The free end of a pallet stop is an open, thin-walled steel tube at shin height, and truck drivers aim past it. It needs an end piece that is easy to see and kind to shins and pallets.

- Tube: 50.8 × 177.8 mm outside with corners of 5.4 mm radius, 45.4 × 172.4 mm bore, long side upright. It is welded, and the seam lies inside one long side.
- Holes of 4 mm in the tube, 16 mm from its end: one in the middle of the top and of the bottom; three in each side, at mid-height and 60 mm above and below.
- It is fixed from the top and the outer side only, with 3.5 × 13 mm tapping screws.
- Stops stand on both sides of the machine, as mirror images. One part should serve both.
- It may stand out up to 30 mm beyond the tube.
- Indoors, wiped down; must be quick to replace after a hard knock.
- 80 a year.

Eighty a year doesn't pay for a mould, and the part is a block with a plug, so I print it in orange PETG. It is tough enough for knocks, and the colour goes right through, so a scrape doesn't hide it.

The head covers the tube's full 50.8 × 177.8 mm, corners included, and stands out 18 mm. Its front edges have 5 mm chamfers, which turn a pallet aside. It is printed on that blunt front: the chamfers rise at 45° and the plug is smaller than the head, so nothing needs support.

The head's corners have the tube's own 5.4 mm radius. With 7 mm, a cut steel edge would stand 0.7 mm proud at each corner, at shin height. The chamfers must be smaller than that radius, hence their 5 mm. The plug's play can still leave the steel up to 0.4 mm proud along a side and 0.6 mm at a corner, so the tube's end must be filed smooth all round before the nose goes on.

The plug is 44.6 × 171.6 mm, 0.4 mm clear all round, and 30 mm long, so the screws sit near its middle. Their 2.7 mm pilot holes lie 16.3 mm from the head, which leaves a 0.3 mm gap at the tube's end. The tube's weld seam can stand up more than the plug's 0.4 mm. It would then push the nose off centre, or stop it if higher than 0.8 mm, so the seam must be ground flush over the first 32 mm of the bore.

The pilots are in top and bottom, and the three side ones go right through, so the same nose fits either stop, either way up.

CAD program (CadQuery, mm):

```python
"""Guide nose."""

import cadquery as cq

GUIDE_W = 50.8
GUIDE_H = 177.8
GUIDE_WALL = 2.7
NOSE_L = 18

NOSE_SCREW_IN, NOSE_SCREW_Z, NOSE_PLUG, NOSE_GAP = 16, 60, 30, 0.3

w, h, x = GUIDE_W - 2 * GUIDE_WALL - 0.8, GUIDE_H - 2 * GUIDE_WALL - 0.8, NOSE_SCREW_IN + NOSE_GAP

nose = (
    cq.Workplane("YZ")
    .rect(GUIDE_W, GUIDE_H)
    .extrude(-NOSE_L)
    .edges("|X")
    .fillet(2 * GUIDE_WALL)  # the tube's own corner radius, so that only the plug's play can leave steel proud
    .faces("<X")
    .edges()
    .chamfer(5)  # must stay under the corner radius
)

plug = (
    cq.Workplane("YZ")
    .rect(w, h)
    .extrude(NOSE_PLUG)
    .edges("|X")
    .fillet(6)
    .faces(">X")
    .edges()
    .chamfer(1)
)
nose = nose.union(plug)

for side in (1, -1):
    nose = nose.cut(
        cq.Workplane("XY", origin=(x, 0, side * h / 2)).circle(2.7 / 2).extrude(-side * 14)
    )

nose = nose.cut(
    cq.Workplane("XZ")
    .pushPoints([(x, k * NOSE_SCREW_Z) for k in (-1, 0, 1)])
    .circle(2.7 / 2)
    .extrude(w / 2, both=True)
)

result = nose
```
